Five leads run along the back of a sliding torch arm, held near both ends by the same piece, so 120 a year. From the arm's back face, and from the middle of the fixing, their centres are: torch lead 15 mm thick, 105 out and 25 up; oxygen hose 13 mm, 105 out, level; fuel hose 13 mm, 105 out and 25 down; lifter cable 7 mm, 80 out and 13 up; valve cable 5 mm, 80 out and 13 down. Between the holders the arm slides through a housing that stands 60 mm out from the same face. Two M5 screws, 28 mm apart one above the other, fix it to the arm. Leads arrive with plugs and fittings already on and sit in slit rubber grommets with 1 mm walls. The load is about 20 N, among sparks.

A plug won't go through a 15 mm hole, so every hole must be open to an edge. That rules out a plain drilled plate and makes this a laser job: 3 mm S355, bent once to an angle, tumbled and painted.

The foot is 34 mm long and takes the two screws 22 mm from the bend. The leg stands 125 mm out from the arm and is 84 mm high, which puts the nearest cable 16.5 mm clear of the housing as the arm slides.

Each hole is 2 mm larger than its lead, for the grommet. The slot that leads to it is only as wide as the lead, so the lead is laid in sideways, and the grommet, once snapped in, can't come out the same way. The three thick leads enter from the outer edge. The lifter cable enters from the top and the valve cable from below, so no slot cuts through another. At 20 N strength isn't in question; the sheet is 3 mm to suit the grommets' grooves.

The model, in CadQuery:

```python
"""Lead bracket."""

import cadquery as cq

SIDES = (-1, 1)
BRACKET_R = 4
PLATE_3 = 3.04
CLEARANCE = {3: 3.4, 4: 4.5, 5: 5.5, 6: 6.6, 8: 9, 10: 11, 12: 13.5}
LEAD_D = dict(lead=15, oxygen=13, fuel=13, mains=8, signal=8, stop=8, plasma=7, lifter=7, valve=5, work=11, station=7)
GROMMET_WALL = 1
ARM_Y = 1745
ARM_Z = 988
ARM_W = 45
ARM_SIDE_V = 43
BRACKET_LEG = 125
BRACKET_FOOT = 34
BRACKET_H = 84
BRACKET_SCREW = (22, 14)
LEAD_WAYS = dict(lead=(1895, 1056), oxygen=(1895, 1031), fuel=(1895, 1006), lifter=(1870, 1044), valve=(1870, 1018))  # y and z
LEAD_SLOTS = dict(lead=0, oxygen=0, fuel=0, lifter=90, valve=-90)  # each way is open to an edge: a lead is laid in whole, and a slit grommet keeps it there

outer_r = BRACKET_R + PLATE_3

bracket = (
    cq.Workplane("XY")
    .moveTo(BRACKET_FOOT, 0)
    .lineTo(outer_r, 0)
    .tangentArcPoint((0, outer_r), relative=False)
    .lineTo(0, BRACKET_LEG)
    .lineTo(PLATE_3, BRACKET_LEG)
    .lineTo(PLATE_3, outer_r)
    .tangentArcPoint((outer_r, PLATE_3), relative=False)
    .lineTo(BRACKET_FOOT, PLATE_3)
    .close()
    .extrude(BRACKET_H / 2, both=True)
)

for lead, (y, z) in LEAD_WAYS.items():
    way = (
        cq.Workplane("YZ", origin=(0, y - ARM_Y - ARM_W, z - ARM_Z - ARM_SIDE_V))
        .transformed(rotate=(0, 0, LEAD_SLOTS[lead]))
        .circle(LEAD_D[lead] / 2 + GROMMET_WALL)
        .extrude(PLATE_3)
        .moveTo(BRACKET_H / 2, 0)
        .rect(BRACKET_H, LEAD_D[lead])
        .extrude(PLATE_3)
    )
    bracket = bracket.cut(way)

screws = (
    cq.Workplane("XZ")
    .pushPoints([(BRACKET_SCREW[0], side * BRACKET_SCREW[1]) for side in SIDES])
    .circle(CLEARANCE[5] / 2)
    .extrude(-PLATE_3)
)

result = bracket.cut(screws)
```
